A quadcopter with 127 mm propellers needs arms that each carry one motor, two on the left and two on the right. Take the motor axis as datum and measure inwards along the arm. The motor has four M3 screws on a circle of 16 to 19 mm, and a shaft clip about 6 mm across that turns below its base. It pulls up with 15 N.

The root is gripped between two plates, the upper one starting 74.5 mm in. M3 screws pass through at 81.9 mm, 4.7 mm to one side, and at 84.9 mm, 7.5 mm to the other. The opposite arm meets this one at the aircraft's centre plane, which crosses the arm's line 100.8 mm in, at 60°. A foam foot, 25 × 10 mm, sticks underneath at 35.5 mm. Motor leads lie along the top and must not short on the arm. Crashes break arms, and 40,000 a year are needed at a low price.

At the upper plate's edge the moment is 15 × 74.5 = 1,118 N mm. A section 10.5 mm wide and 5 mm thick sees 26 MPa, about a twentieth of the 500 MPa or so that 0/90 carbon-epoxy plate bears in bending along its fibres. The rest is for crashes. The plate routes from sheet without a mould, and each arm is laid out with its length along the fibres. At 50 GPa it flexes about 0.4 mm at the motor under full pull. Its price is that carbon conducts: a chafed lead would short on it, so the leads are sleeved or taped where they lie on the arm.

The arm is flat and all its holes go straight through, so the same piece turned over serves the other side. The shank tapers to about 9 mm near the motor, where the moment is small. Four radial slots, 3.2 mm wide, cover every circle from 16 to 19 mm, and an 8 mm hole clears the shaft clip.

The tip runs 26.7 mm past the axis, so it meets a wall before the motor does; a window lightens it. The root spreads into two lobes round the screws and ends 0.05 mm short of the centre plane, so that the opposite arm backs it up in a crash.

The part in CadQuery (millimetres):

```python
"""Arm. Front left and rear right as drawn; the other two are turned over."""

import math
import cadquery as cq

ARM_THICK = 5
M3_CLEAR = 3.2
ARM_POST = (35, 10)
ARM_NUT = (26, 18.7)
WHEELBASE = 225
MOTOR_X = 71
MOTOR_Y = math.sqrt((WHEELBASE / 2) ** 2 - MOTOR_X**2)
ARM_ANGLE = 60
MOTOR_CIRCLES = (16, 19)  # standard 22xx and 23xx motor base, four M3
SHAFT_HOLE = 8
ARM_HALF = [(-14.2, 4.4, 11), (-8, 11.2, 1.5), (-4.5, 10.4, 2), (-2.2, 8.1, 2), (2.2, 8.1, 2), (4.2, 10.5, 2), (7.6, 11.2, 1.5),
            (10, 8.7, 2), (14.8, 7.7, 30), (22.8, 4.2, 20), (27.8, 0, 2)]
TIP_WINDOW = [(8.9, 0, 1.1), (13, 3.7, 1.1), (22, 0, 1.1)]
ROOT_POST_SIDE = [(36.2, 16.3, 2), (39.7, 11.8, 3), (35.3, 0, 5)]
ROOT_NUT_SIDE = [(27.7, 22.8, 1.5), (24, 23.2, 2.5), (21.1, 18.6, 3), (28.5, 6.6, 6), (28.5, 0, 0)]
ROOT_GAP = 0.1  # the two roots of a pair butt on the centre line


def flipped(corners, x=1, y=1):
    return [(x * c[0], y * c[1], *c[2:]) for c in corners]


def whole(half):
    """A half outline with its mirror image; points on the axis without a radius lie on a straight edge."""
    return [c for c in half if c[1] or c[2]] + flipped([c for c in half[::-1] if c[1]], y=-1)


def on_arm(place):
    """A place of the frame in the front left arm's own coordinates."""
    x, y = place[0] - MOTOR_X, place[1] - MOTOR_Y
    a = math.radians(-ARM_ANGLE)
    return (x * math.cos(a) - y * math.sin(a), x * math.sin(a) + y * math.cos(a), *place[2:])


def profile(corners):
    """A face from corners (x, y, radius)."""
    outline = cq.Wire.makePolygon([cq.Vector(x, y, 0) for x, y, _ in corners], close=True)
    face = cq.Face.makeFromWires(outline)
    for x, y, radius in corners:
        if radius:
            corner = min(face.Vertices(), key=lambda v: math.dist(v.toTuple(), (x, y, 0)))
            face = face.fillet2D(radius, [corner])
    return face


post_side = [on_arm((x, y or ROOT_GAP / 2, r if y else 0.5)) for x, y, r in ROOT_POST_SIDE]
nut_side = [on_arm((x, y or ROOT_GAP / 2, r if y else 0.5)) for x, y, r in ROOT_NUT_SIDE]
corners = nut_side[::-1] + ARM_HALF + flipped(ARM_HALF[-2::-1], y=-1) + post_side

arm = cq.Workplane("XY").add(profile(corners)).extrude(ARM_THICK)
window = cq.Workplane("XY").add(profile(whole(TIP_WINDOW))).extrude(ARM_THICK)
holes = (
    cq.Workplane("XY")
    .circle(SHAFT_HOLE / 2)
    .polarArray(sum(MOTOR_CIRCLES) / 4, 45, 360, 4)
    .slot2D((MOTOR_CIRCLES[1] - MOTOR_CIRCLES[0]) / 2 + M3_CLEAR, M3_CLEAR)
    .pushPoints([on_arm(ARM_POST), on_arm(ARM_NUT)])
    .circle(M3_CLEAR / 2)
    .extrude(ARM_THICK)
)

result = arm.cut(window).cut(holes)
```
